On top of the robot a camera drum tilts in a yoke, which pans endlessly above a fixed lid. The yoke's motor box and bearing post look untidy and need a light white cover that pans with them.

Heights are from the lid's top, distances from the pan axis. The tilt axis is level, at 86 mm. The drum is 59 mm wide along it, with a radius of up to 57 mm, and looks from 20° below level to straight up. On one side the motor box reaches from 30.5 to 54 mm out, screws included. It is 55 mm wide, with a round top 27.5 mm above the tilt axis. On the other side the post reaches 46 mm out; it is 36 mm wide and ends 18 mm above the axis. The camera's cable leaves the drum there and bends out to about 52 mm. Four screws hold the lid; their heads stand 3 mm above it and reach 63.3 mm out.

The yoke's back is a cylinder of radius 63 mm, with two screw holes 28 mm apart at height 14. Sun and rain; the units inside have their own seals. 100 a year.

The cover only has to shed rain and clear everything that moves, so it can be thin. It is printed in PA12 and painted white. Its hollow cheeks with inner walls would need a mould with deep cores, and the screw seats a slide, which 100 a year cannot repay.

The outside is a round body, 133 mm across at its foot, cut by two flat sides that lean inward. The outer wall is 2.5 mm. A slot 61 mm wide runs right through from front to back, which gives the drum 1 mm on each side and an open view at every tilt. Below the slot a low band ties the two cheeks together.

The cheeks' inner walls are 2 mm thick. One has an arch 56 mm wide, to drop over the motor box, and the other an arch 40 mm wide in front of the post, where the drum's pivot passes. The foot stays 4 mm above the lid, to pass 1 mm above the lid's screw heads. A foot 2 mm above the lid would hang beside the heads, whose domes would pass only 1.2 mm inside it. The wall leans, so the back screws could draw such a foot up to 1 mm inward before it lies flat on the yoke. The lid's screws have 0.25 mm of play, which would leave nothing for the print's tolerance, so the cover might rub as it pans.

Two screws at the back hold it. Their flat seats lie 63.7 mm behind the pan axis, which leaves 1.2 mm of wall under the heads. Seats at 64.3 mm would be too shallow: the round wall falls away from there by up to 0.4 mm under the outer side of each 5.5 mm head.

The part in CadQuery (millimetres):

```python
"""Yoke cover. z is the pan axis, with heights from the floor under the robot: the lid's top is at z = 1519. The back points to +y, the motor box to -x."""

import cadquery as cq

BOTH = (1, -1)
TILT_Z = 1605
YOKE_FLOOR = 1528
DRUM_HALF = 29.5
CHEEK_R = 27.5
YOKE_SCREWS = [(s * 14, YOKE_FLOOR + 5) for s in BOTH]  # on the back


def turned(profile):
    """Revolves a profile (radius, height), or (radius, height, fillet) where it is rounded, about z."""
    points = [p[:2] for p in profile]
    sketch = cq.Sketch().polygon([*points, points[0]])
    for u, v, radius in (p for p in profile if len(p) > 2):
        sketch = sketch.reset().vertices(cq.NearestToPointSelector((u, v, 0))).fillet(radius)
    return cq.Workplane("XZ").placeSketch(sketch.reset()).revolve(360, (0, 0, 0), (0, 1, 0))


def wedge(bottom, top):
    """A symmetric prism along y, from its half widths at z = 1520 and z = 1665."""
    return (
        cq.Workplane("XZ")
        .polyline([(-bottom, 1520), (bottom, 1520), (top, 1665), (-top, 1665)])
        .close()
        .extrude(70, both=True)
    )


def block(x, dx, dy, bottom, top):
    """A box centred on (x, 0), between two heights."""
    return cq.Workplane("XY", origin=(x, 0, bottom)).box(dx, dy, top - bottom, centered=(True, True, False))


def holes(y, d, depth):
    """Cylinders at the yoke's screws, from y towards the back."""
    return cq.Workplane("XZ", origin=(0, y, 0)).pushPoints(YOKE_SCREWS).circle(d / 2).extrude(-depth)


# the foot passes 1 mm above the heads of the lid's screws
cover = turned([(0, 1523), (66.42, 1523), (62, 1634, 46), (32, 1661, 20), (0, 1661)]).intersect(wedge(68, 52))

cavity = turned([(0, 1520), (64, 1520), (59.5, 1633, 44), (31, 1658.5, 18), (0, 1658.5)]).intersect(wedge(65.5, 49.5))
for s, half, corner in ((1, 20, 18), (-1, CHEEK_R + 0.5, CHEEK_R)):  # inner walls of the cheeks
    x = s * (DRUM_HALF + 2)
    opening = block(x, 2, 2 * half, 1545, TILT_Z + half).edges("|X and >Z").fillet(corner)
    cavity = cavity.cut(block(x, 2, 140, 1545, 1670).cut(opening))

yoke = block(0, 2 * (DRUM_HALF + 1), 140, YOKE_FLOOR + 11, 1670).edges("|Y and <Z").fillet(10)

result = (
    cover.cut(cavity)
    .cut(yoke)
    .cut(holes(55, 3.2, 15))
    .cut(holes(63.7, 6.5, 5))  # seats, flat under the whole head
)
```
